Each ear of a toy dog is a hollow shell with a coloured inlay on its outer face. The inlay also has to tie the shell to the ear's back plate.

Datum: the ear's pivot at x 0, its seam at z 0, z outward, the tip toward -x.
- The shell's recess has its floor at z 4.5 and its rim at z 5.5. It runs from x -31.1 to 8.6. Its half width is 10.3 at x 4.5, 11 at x -2, 8.1 at x -16 and 3.9 at x -28.
- The floor has two 4.5 mm holes, at x -11 and x -25 on the middle line.
- Behind them the back plate has seats at z 0.4, each 0.9 mm thick, for 2 x 5 mm thread-forming screws from the back.
- Nothing may show or come loose outside; 90 N pull on the ear.
- 400,000 a year, two per toy.

The inlay is the only piece that reaches through the shell, so it can clamp all three pieces with screws that come from the back. I mould it in coloured ABS, which needs no paint.

The plate is 39.5 mm long and 1.4 mm thick. It sits in the recess with 0.1 mm of room and stands 0.4 mm above the rim, with a rounded edge 0.7 mm wide, so a fingernail finds no sharp corner.

Two posts, 4.2 mm across at their ends, pass the shell's holes and meet the back plate's seats at z 0.4. Their 1.5 mm screw holes are 4.6 mm deep, and the screws reach 4.1 mm in. That leaves 0.5 mm under the tip and 0.9 mm of plastic below the visible face. Under 90 N shared by two screws, the threads see about 1.7 MPa.

CAD program (build123d, mm):

```python
"""Ear panel."""

import math
from collections import namedtuple
from build123d import *

DRAFT, HOLE_DRAFT = 1, 0.6
GAP = 0.1
LEAD_IN = 0.3
Screw = namedtuple("Screw", "d length head high pilot boss floor")
SHORT = Screw(2, 5, 3.8, 1.66, 1.5, 4.2, 0.9)
TIP_ROOM = 0.5                   # the least room under a screw's tip
EAR_PANEL = ((8.5, 0), (7.3, 6.8), (4.5, 10.2), (-2, 10.9), (-16, 8), (-28, 3.9), (-31, 0))
PANEL_SEAT, PANEL_T = 4.5, 1.4
EAR_SCREWS, EAR_JOINT_Z = (-25, -11), 0.4


def tan(degrees):
    return math.tan(math.radians(degrees))


def turned(profile, at=Plane.XY):
    """The polygon of (radius, height) revolved about the plane's normal."""
    face = Face(Wire.make_polygon([(r, 0, z) for r, z in profile]))
    return at * Solid.revolve(face, 360, Axis.Z).rotate(Axis.Z, -100)


def pin(at, d, z0, z1, draft=DRAFT, lead=0):
    """Round, d across at z0 and growing by the draft toward z1; lead breaks the edge at z0."""
    step, end = math.copysign(lead, z1 - z0), d / 2 + abs(z1 - z0) * tan(draft)
    start = [(d / 2 - lead, z0), (d / 2, z0 + step)] if lead else [(d / 2, z0)]
    return turned([(0, z0), *start, (end, z1), (0, z1)], at)


def bore(at, d, z0, z1, lead=LEAD_IN, draft=0):
    """A hole, d across at its end z1, with a lead-in at its mouth z0."""
    step, r = math.copysign(1, z1 - z0), d / 2 + (abs(z1 - z0) - lead) * tan(draft)
    mouth = [(r + lead, z0 - step * GAP), (r + lead, z0), (r, z0 + step * lead)]
    return turned([(0, z0 - step * GAP), *mouth, (d / 2, z1), (0, z1)], at)


def pilot(at, screw, depth=None):
    """The hole that a screw cuts its thread in. The plane lies on its mouth and looks toward the screw's head."""
    return bore(at, screw.pilot, 0, -(depth or screw.length - screw.floor + 0.8), 0.2, HOLE_DRAFT)


def spot(x, y, z=0, way=(0, 0, 1)):
    return Plane((x, y, z), z_dir=way)


def mirrored(half):
    """A closed outline from its half, which starts and ends on the first axis."""
    return list(half) + [(a, -b) for a, b in half[-2:0:-1]]


def outline(half, z, inset=0, lobed=False):
    """The wire of a symmetric outline at height z: one spline, or arcs from valley to valley."""
    length, middle = (half[0][0] - half[-1][0]) / 2, (half[0][0] + half[-1][0]) / 2
    width = max(b for _, b in half)
    points = [Vector(middle + (a - middle) * (1 - inset / length), b * (1 - inset / width), z) for a, b in mirrored(half)]
    if lobed:
        return Wire([Edge.make_three_point_arc(points[k - 1], points[k], points[k + 1]) for k in range(0, len(points), 2)])
    steps, plain = [0], mirrored(half)
    for a, b in zip(plain, plain[1:] + plain[:1]):
        steps.append(steps[-1] + math.dist(a, b))
    return Wire([Edge.make_spline(points, periodic=True, parameters=steps)])


def pillow(half, high, edge, inset=0, lobed=False):
    """The outline on z = 0, rounded over to a flat at that height, which is smaller by edge all round."""
    turns = [math.radians(a) for a in range(6, 87, 10)]
    rise = [(math.sin(t) - math.sin(turns[0])) / (math.sin(turns[-1]) - math.sin(turns[0])) for t in turns]
    run = [(math.cos(turns[0]) - math.cos(t)) / (math.cos(turns[0]) - math.cos(turns[-1])) for t in turns]
    return Solid.make_loft([outline(half, high * up, inset + edge * out, lobed) for up, out in zip(rise, run)])


def ear_seats():
    return [spot(x, 0, EAR_JOINT_Z, (0, 0, -1)) for x in EAR_SCREWS]


with BuildPart() as panel:
    add(pillow(EAR_PANEL, PANEL_T, 0.7).moved(Pos(0, 0, PANEL_SEAT)))
    add([pin(at, SHORT.boss, 0, EAR_JOINT_Z - PANEL_SEAT - GAP, lead=0.2) for at in ear_seats()])
    add([pilot(at, SHORT, SHORT.length - SHORT.floor + TIP_ROOM) for at in ear_seats()], mode=Mode.SUBTRACT)

result = panel.part
```
